- Turns on a robot's upright joint and holds one side of its tilting joint. Datum: upright axis, heights from the pedestal, x forward, y left.
- Below: gear output facing up at height 245, 97 across, twelve M5 on a 72 circle. The base's top rises from 197.5 at its rim to 201.5 at its neck, which is 150 across.
- Tilting axis: x 30, height 395. Its gear's output faces left at y 86, 80 across, twelve M6 on a 62 circle. The gear's flange is 138 across.
- The upper arm's hub, 82 in radius and 82 wide, swings about y 0 and is fitted from the right.
- A separate right-hand cheek mates at y −42.5.
- An 18 mm harness rises through the upright axis and leaves to the right.
- A fixed stop ring, 24 across, stands 132 from the axis, up to height 232. It may push back with 10 kN.
- Peaks: 395 N·m upright, 433 N·m tilting.
- 1,500 a year.

Turntable and left cheek are one A356 gravity die casting with sand cores and 6 mm walls. That keeps both gear seats in one piece. The right side stays open because the arm's hub has to enter there.

The cheek's inner face lies at 42.5, which leaves the hub 1.5 mm. Each gear output sits in a recess 2.5 deep that centres it. At 433 N·m the twelve M6 screws share 433 / 0.031 = 14 kN, or 1.2 kN each, which their clamping carries by friction.

The turntable is 216 across. Its skirt comes down to 200.5 and overlaps the base's neck, to keep splashes off the gear.

A lug at the front of the rim meets the stop ring. It is 30 wide and 28 high at its root. With 10 kN acting 24 mm further out, the root bends at 240,000 / (28 × 30² / 6) = 57 MPa.

The model, in CadQuery:

```python
"""Shoulder. The turntable on the J1 output, with the left cheek, which holds the J2 output."""

import math
import cadquery as cq

J2_X, J2_Z = 30, 395
STOCK = 1.5  # on the faces of a casting that are machined
CORED = 4  # a cored hole is this much under its bore
PRINT = 18  # a core runs this far into the die
DRAFT = math.tan(math.radians(1.5))
LEAD_IN = 0.5  # chamfer on bores, spigots and shaft ends
EYE_CHAMFER = 1  # on the eye of J1, for the fillet of its cable sleeve
PILOT = 2.5  # depth of the recess that centres a link on a gear's output
PITCH = {3: 0.5, 4: 0.7, 5: 0.8, 6: 1, 8: 1.25}
CLEAR = {3: 3.4, 4: 4.5, 5: 5.5, 6: 6.6, 8: 9}
X, Y, Z = cq.Vector(1, 0, 0), cq.Vector(0, 1, 0), cq.Vector(0, 0, 1)
LEFT, RIGHT = 1, -1


class Holes:
    """Like holes that enter the metal at points, against way. A counterbore (diameter, height) stands on each point."""

    def __init__(self, points, way, d, depth, kind="drill", through=False, counterbore=()):
        self.points = points
        self.way = way
        self.d = d
        self.depth = depth
        self.kind = kind  # or "tap", "ream"
        self.through = through
        self.counterbore = counterbore


class Bore:
    """A machined round pocket whose mouth lies at a point and looks along way; a seat is H7 and has a lead-in."""

    def __init__(self, at, way, d, depth, seat=True, start=0):
        self.at = at
        self.way = way
        self.d = d
        self.depth = depth
        self.seat = seat
        self.start = start  # diameter that is open already


class Gear:
    """A strain wave unit with its crossed roller bearing. The flange stands on z = 0 and the output looks up."""

    def __init__(self, flange, output, taps, pin):
        self.flange = flange  # diameter, thickness
        self.output = output  # diameter, height of its face
        self.taps = taps  # in the output: circle, count, thread
        self.pin = pin  # the hole for a diamond pin in the output, on its -x side: circle, diameter, depth

    def pin_hole(self, centre, way, wall):
        """The reamed hole for its diamond pin, through the wall of the link that it drives."""
        return Holes(ring(centre, way, self.pin[0], 1, 180), way, self.pin[1], wall, "ream", True)


def frame(origin, way):
    """A place whose z axis points along way."""
    return cq.Plane(origin, X, way)


def ring(centre, way, circle, count, start=None):
    """Points on a bolt circle; they straddle the x axis unless start says otherwise."""
    first = 180 / count if start is None else start
    angles = [math.radians(first + k * 360 / count) for k in range(count)]
    return [frame(centre, way).toWorldCoords((circle / 2 * math.cos(a), circle / 2 * math.sin(a), 0)) for a in angles]


def at_y(y, places):
    return [cq.Vector(x, y, z) for x, z in places]


def at_z(z, places):
    return [cq.Vector(x, y, z) for x, y in places]


J1_GEAR = Gear((147, 11), (97, 25), (72, 12, 5), (72, 6, 8.5))
J2_GEAR = Gear((138, 12), (80, 40), (62, 12, 6), (68, 6, 8.5))
J1_SEAT = 220
SHOULDER_WALL = 6
TABLE_R, TABLE_LOW, TABLE_RIM, TABLE_TOP, TABLE_EDGE = 108, 200.5, 285, 291, 28  # the skirt ends 2.3 above the base
CHEEK_IN, CHEEK_SEAM, DECK = 42.5, 96, 256
CHEEK = [(J2_X, J2_Z, 84), (-36, 226, 20), (34, 226, 20)]
CHEEK_TAPER = [(CHEEK_IN - STOCK, 0), (60, 1.8), (79, 5), (CHEEK_SEAM + STOCK, 9.8)]  # y, inset of the outline
CHEEK_SCREWS = [(-30, 421), (84, 357), (6, 266)]
LUG = (144, 15, 4)  # J1 stop lug: reach, half width at its root and at its tip
LUG_LOW, LUG_TOP, LUG_KNEE = 224, 252, 122  # beyond the knee its top falls away, under the lowered arm
BUMPER, BUMPER_X, BUMPER_Z = (20, 8, 10), 72, 286  # J2 stops on the turntable: diameter, height, stud; their places
J1_FACE = J1_SEAT + J1_GEAR.output[1]
LID_Z, LID_SIZE, LID_OPENING = 292, (116, 83), (84, 79)
J2_FACE = 86  # y of the J2 gear's output
J2_CENTRE = cq.Vector(J2_X, 0, J2_Z)
CABLE_PORT = (-25, 32, DECK + 3, 283)  # between turntable and right cheek
J1_PILOT = Bore(Z * (J1_FACE - PILOT), -Z, J1_GEAR.output[0], PILOT, start=36 - CORED)
J1_EYE = Bore(Z * J1_FACE, -Z, 36, DECK + STOCK - J1_FACE, False, J1_PILOT.start)
J1_SPOT = Bore(Z * (DECK + STOCK), Z, J1_GEAR.taps[0] + 10, STOCK, False, J1_EYE.d)
J1_OUTPUT_HOLES = Holes(ring(Z * J1_FACE, Z, *J1_GEAR.taps[:2]), -Z, CLEAR[5], DECK + STOCK - J1_FACE, through=True)
J1_PIN = J1_GEAR.pin_hole(Z * J1_FACE, -Z, DECK + STOCK - J1_FACE)
J1_SLEEVE_TAPS = Holes(ring(Z * DECK, Z, 46, 2, 0), Z, 3, 6, "tap")
LID_TAPS = Holes(at_z(LID_Z, [(-50, 0), (50, 0)]), Z, 4, 10, "tap", True)
BUMPER_TAPS = Holes(at_z(BUMPER_Z, [(-BUMPER_X, 0), (BUMPER_X, 0)]), Z, 6, 12, "tap", False, (BUMPER[0] + 5, 4))
J2_PILOT = Bore(J2_CENTRE + Y * (J2_FACE - PILOT), -Y, J2_GEAR.output[0], PILOT, start=44)
J2_OUTPUT_HOLES = Holes(ring(J2_CENTRE + Y * CHEEK_SEAM, Y, *J2_GEAR.taps[:2]), Y, CLEAR[6], CHEEK_SEAM - J2_FACE + STOCK + PILOT, through=True)
J2_PIN = J2_GEAR.pin_hole(J2_CENTRE + Y * J2_FACE, -Y, CHEEK_SEAM + STOCK - J2_FACE)
CHEEK_TAPS = Holes(at_y(CHEEK_SEAM, CHEEK_SCREWS), Y, 4, 10, "tap", True)
CHEEK_BOLT_AT, CHEEK_DOWEL_AT, CHEEK_FLANGE = [(x, z) for x in (-34, 43) for z in (270.5, 281)], [(-62, 271), (66, 271)], 8
CHEEK_BOLT_TAPS = Holes(at_y(-CHEEK_IN, CHEEK_BOLT_AT), -Y, 5, 10, "tap", True)
CHEEK_DOWELS = Holes(at_y(-CHEEK_IN, CHEEK_DOWEL_AT), -Y, 8, 10.5, "ream")
CHEEK_BRACKET_TAP = Holes([cq.Vector(-26, 64, 451)], Z, 4, 8, "tap", True, (10, 12))  # for a hose bracket; a screw closes it
ZERO_Z = 211
ZERO_R = 75.5
ZERO_HOLES = {"skirt": Holes([cq.Vector(0, TABLE_R, ZERO_Z)], Y, 6, SHOULDER_WALL + 0.5, "ream", True),
              "cheek": Holes([J2_CENTRE + cq.Vector(0, CHEEK_IN, -ZERO_R)], -Y, 4, SHOULDER_WALL, "ream", True)}


def belt_line(y, circles, inset=0.0):
    """The closed line at y that runs round the circles (x, z, radius), moved inward by inset."""
    runs = []
    for (ax, az, ar), (bx, bz, br) in zip(circles, circles[1:] + circles[:1]):
        out = math.atan2(bz - az, bx - ax) - math.acos((ar - br) / math.hypot(bx - ax, bz - az))
        u, v = math.cos(out), math.sin(out)
        runs.append(((ax + u * (ar - inset), az + v * (ar - inset)), (bx + u * (br - inset), bz + v * (br - inset))))
    line = cq.Workplane("XZ", origin=(0, y, 0)).moveTo(*runs[0][0])
    for (_, end), (following, _) in zip(runs, runs[1:] + runs[:1]):
        line = line.lineTo(*end).tangentArcPoint(following, relative=False)
    return line.close().val()


def box_outline(x0, x1, z0, z1, r):
    return [(x1 - r, z1 - r, r), (x0 + r, z1 - r, r), (x0 + r, z0 + r, r), (x1 - r, z0 + r, r)]


def loft(wires, ruled):
    return cq.Workplane(obj=cq.Solid.makeLoft(wires, ruled))


def tapered(circles, taper, inset=0.0, hand=LEFT):
    """An outline lofted across the robot through stations (y, inset), to the left or the right."""
    return loft([belt_line(hand * y, circles, step + inset) for y, step in taper], len(taper) == 2)


def drafted(circles, half):
    """An outline from y = -half to half, which grows by the draft toward the parting in the middle."""
    return loft([belt_line(y, circles, (abs(y) - half) * DRAFT) for y in (-half, 0, half)], True)


def rounded_polygon(workplane, points):
    """A closed line through corners (u, v) or (u, v, radius)."""
    corners = []
    for before, corner, after in zip(points[-1:] + points[:-1], points, points[1:] + points[:1]):
        here = cq.Vector(*corner[:2])
        back = (cq.Vector(*before[:2]) - here).normalized()
        on = (cq.Vector(*after[:2]) - here).normalized()
        reach = corner[2] / math.tan(back.getAngle(on) / 2) if len(corner) > 2 else 0
        corners.append((here + back * reach, here + on * reach, reach))
    line = workplane.moveTo(corners[-1][1].x, corners[-1][1].y)
    for start, end, reach in corners:
        line = line.lineTo(start.x, start.y)
        if reach:
            line = line.tangentArcPoint((end.x, end.y), relative=False)
    return line.close()


def prism(plane, points, low, high):
    """A rounded polygon on a plane, drawn out from low to high along its normal."""
    return rounded_polygon(cq.Workplane(plane).workplane(offset=low), points).extrude(high - low)


def oblong(u0, u1, v0, v1, r):
    return [(u1, v1, r), (u0, v1, r), (u0, v0, r), (u1, v0, r)]


def block(x0, x1, y0, y1, z0, z1):
    return cq.Workplane("XY").box(x1 - x0, y1 - y0, z1 - z0, centered=False).translate((x0, y0, z0))


def rod(at, way, d, low, high, taper=0.0):
    """A round bar along way from low to high, measured from at; with a taper it is d across at high and grows toward low."""
    length, foot = high - low, at + way * low
    if taper:
        return cq.Workplane(obj=cq.Solid.makeCone(d / 2 + taper * length, d / 2, length, foot, way))
    return cq.Workplane(obj=cq.Solid.makeCylinder(d / 2, length, foot, way))


def turned(profile):
    """A profile (radius, z) or (radius, z, fillet) revolved about z."""
    return rounded_polygon(cq.Workplane("XZ"), profile).revolve(360, (0, 0, 0), (0, 1, 0))


def cutter(feature):
    """The room that a bore, or one hole of a pattern, leaves."""
    r, deep = feature.d / 2, feature.depth
    if isinstance(feature, Bore):
        mouth = [(r + LEAD_IN, 0.5), (r + LEAD_IN, 0), (r, -LEAD_IN)] if feature.seat else [(r, 0.5)]
        return turned([(0, 0.5), *mouth, (r, -deep), (0, -deep)])
    wide, high = feature.counterbore or (0, 0)
    mouth = [(0, high + 0.5), (wide / 2, high + 0.5), (wide / 2, 0), (r, 0)] if wide else [(0, 0.5), (r, 0.5)]
    if feature.kind == "tap" and not feature.through:
        # a blind thread is drilled three pitches deeper than it is tapped
        core, drilled = r - PITCH[feature.d] / 2, deep + 3 * PITCH[feature.d]
        return turned([*mouth, (r, -deep), (core, -deep), (core, -drilled), (0, -drilled)])
    deep += 0.5 * feature.through
    return turned([*mouth, (r, -deep), (0, -deep)])


def machine(part, *features):
    """Cuts bores and hole patterns into a part."""
    for feature in features:
        tool = cutter(feature).val()
        points = [feature.at] if isinstance(feature, Bore) else feature.points
        part = part.cut(cq.Compound.makeCompound([tool.moved(cq.Location(frame(p, feature.way))) for p in points]))
    return part


def bosses_at(holes, d, length, rise=STOCK):
    """A boss behind each hole of a pattern."""
    return [rod(p, holes.way, d, -length, rise) for p in holes.points]


def turntable(wall=0.0):
    low = DECK - 1 if wall else TABLE_LOW - STOCK
    return turned([(0, low - 4 * (not wall)), (TABLE_R - wall, low), (TABLE_R - wall, TABLE_RIM - wall, TABLE_EDGE - wall), (0, TABLE_TOP - wall)])


def cheek(hand, wall=0.0):
    """A cheek of the shoulder up to its cover, or the room in it."""
    taper = [(y + (wall if k == 0 else PRINT * (k == 3) * bool(wall)), inset + 7 * (k == 3) * bool(wall)) for k, (y, inset) in enumerate(CHEEK_TAPER)]
    whole = tapered(CHEEK, taper, wall, hand)
    return whole.intersect(block(-200, 200, -200, 200, DECK + 4, 600)) if wall else whole


def above_deck(y, lift):
    """All that lies beyond y and above the deck; the floor has draft."""
    hand, reach = math.copysign(1, y), 130 - abs(y)
    return prism("YZ", [(y, DECK + lift[0]), (hand * 130, DECK + lift[0] + lift[1] * reach * DRAFT), (hand * 130, 600), (y, 600)], -200, 200)


wall, under = SHOULDER_WALL, J1_FACE - PILOT

# the turntable with the left cheek, and the root of the right one
outside = (
    turntable()
    .union(cheek(LEFT).intersect(block(-200, 200, CHEEK_IN, 200, 0, 600)))
    .union(cheek(RIGHT).intersect(block(-200, 200, -200, -CHEEK_IN - 3, 0, DECK + 9)))
)
# the stop lug, and the pad under the lid
reach, root, tip = LUG
flanks = [(TABLE_R - 9, -root), (TABLE_R, -root), (reach, -tip, 3), (reach, tip, 3), (TABLE_R, root), (TABLE_R - 9, root)]
profile = [(reach + 1, LUG_LOW + 3, 3), (LUG_KNEE, LUG_TOP - 3, 3), (TABLE_R - 2, LUG_TOP - 3, 3), (TABLE_R - 2, LUG_LOW + 3, 3)]
outside = (
    outside
    .union(prism("XY", flanks, LUG_LOW - 3, LUG_TOP + 3).intersect(drafted(profile, root + 1)))
    .union(prism("XY", oblong(-LID_SIZE[0] / 2, LID_SIZE[0] / 2, -CHEEK_IN - 3, LID_SIZE[1] / 2 + 0.4, 12), TABLE_RIM - 3, LID_Z + STOCK))
)
# steps for the right cheek and the left cover
outside = (
    outside
    .cut(above_deck(-CHEEK_IN - STOCK, (STOCK + 1.8, -1)))
    .cut(above_deck(CHEEK_SEAM + STOCK, (STOCK, -1)))
)

# the room that the sand cores leave, with their prints
room = (
    turntable(wall).intersect(block(-200, 200, CHEEK_FLANGE + 2 - CHEEK_IN, CHEEK_SEAM - 12, DECK - 6, 400))
    .union(cheek(LEFT, wall).intersect(block(-200, 200, 0, J2_FACE, 0, 600)))
    # openings in the cheek: round the J2 gear, at its output, and a window below
    .union(rod(J2_CENTRE, Y, J2_GEAR.flange[0] + 4, 10, 56))
    .union(rod(J2_CENTRE, Y, J2_PILOT.start - 2, 70, CHEEK_SEAM + PRINT, DRAFT))
    .union(tapered(box_outline(-26, 48, 278, 332, 14), [(70, 0), (CHEEK_SEAM + PRINT, 1.2)]))
    # openings in the turntable: under the lid, the cable port, the eye on J1
    .union(prism("XY", oblong(-LID_OPENING[0] / 2, LID_OPENING[0] / 2, -LID_OPENING[1] / 2, LID_OPENING[1] / 2, 36), DECK + STOCK, LID_Z + 12))
    .union(tapered(box_outline(*CABLE_PORT, 6), [(20, 0), (CHEEK_IN + PRINT, 1)], hand=RIGHT))
    .union(rod(Z * under, Z, J1_EYE.start, -5, 25))
)
# the skirt hangs over the J1 gear
skirt = turned([(0, TABLE_LOW - PRINT - 12), (TABLE_R - wall, TABLE_LOW - PRINT), (TABLE_R - wall, under + 6, 6), (58, under + 6, 3),
                (56, under - STOCK), (0, under - STOCK)])
between = [(J2_X, J2_Z, 89), (-44, 262, 20), (62, 262, 20)]  # the core that forms the inner face of the cheek
room = (
    room
    .union(skirt)
    .union(loft([belt_line(y, between, abs(y) * DRAFT) for y in (-20, 0, CHEEK_IN)], True).cut(outside))
)

# what stands in that room
bosses = [rod(J2_CENTRE, Y, J2_PILOT.d + 12, J2_FACE - PILOT - STOCK, J2_FACE + 2).cut(rod(J2_CENTRE, Y, J2_PILOT.start, 0, 120)),
          rod(Z * DECK, Z, J1_SPOT.d - 0.4, -6, STOCK).cut(rod(Z * DECK, Z, J1_EYE.start, -9, 9)), *bosses_at(LID_TAPS, 12, LID_TAPS.depth, -2),
          *bosses_at(CHEEK_BRACKET_TAP, 8, CHEEK_BRACKET_TAP.depth, 0), *bosses_at(CHEEK_DOWELS, 12, 16, -2),
          # posts under the J2 stops, and a pad behind the J1 lug
          *bosses_at(BUMPER_TAPS, 16, BUMPER_Z - DECK + 7, -1),
          prism("XY", oblong(TABLE_R - 15, TABLE_R + 9, -24, 24, 8), LUG_LOW - 4, DECK - 4)]
for boss in bosses:
    room = room.cut(boss)

shoulder = (
    outside.cut(room)
    .cut(block(-200, 200, -200, 200, 100, TABLE_LOW))
    .cut(above_deck(-CHEEK_IN, (0, 0)))
    .cut(above_deck(CHEEK_SEAM, (0, 0)))
    .cut(block(-100, 100, -60, LID_SIZE[1] / 2 + 0.6, LID_Z, LID_Z + 9))
    .cut(rod(J1_PILOT.at, -Z, 116, 0, 9))
    .cut(rod(J2_PILOT.at, -Y, J2_PILOT.d + 14, 0, 9))
)
shoulder = machine(shoulder, J1_PILOT, J1_EYE, J1_SPOT, J1_OUTPUT_HOLES, J1_PIN, J1_SLEEVE_TAPS, LID_TAPS, BUMPER_TAPS, J2_PILOT, J2_OUTPUT_HOLES, J2_PIN,
                   CHEEK_TAPS, CHEEK_BOLT_TAPS, CHEEK_DOWELS, CHEEK_BRACKET_TAP, ZERO_HOLES["skirt"], ZERO_HOLES["cheek"])
# the chamfer at the far end of the eye
shoulder = shoulder.cut(rod(Z * DECK, J1_EYE.way, J1_EYE.d - 1, -0.5, EYE_CHAMFER + 0.5, 1))

result = shoulder
```
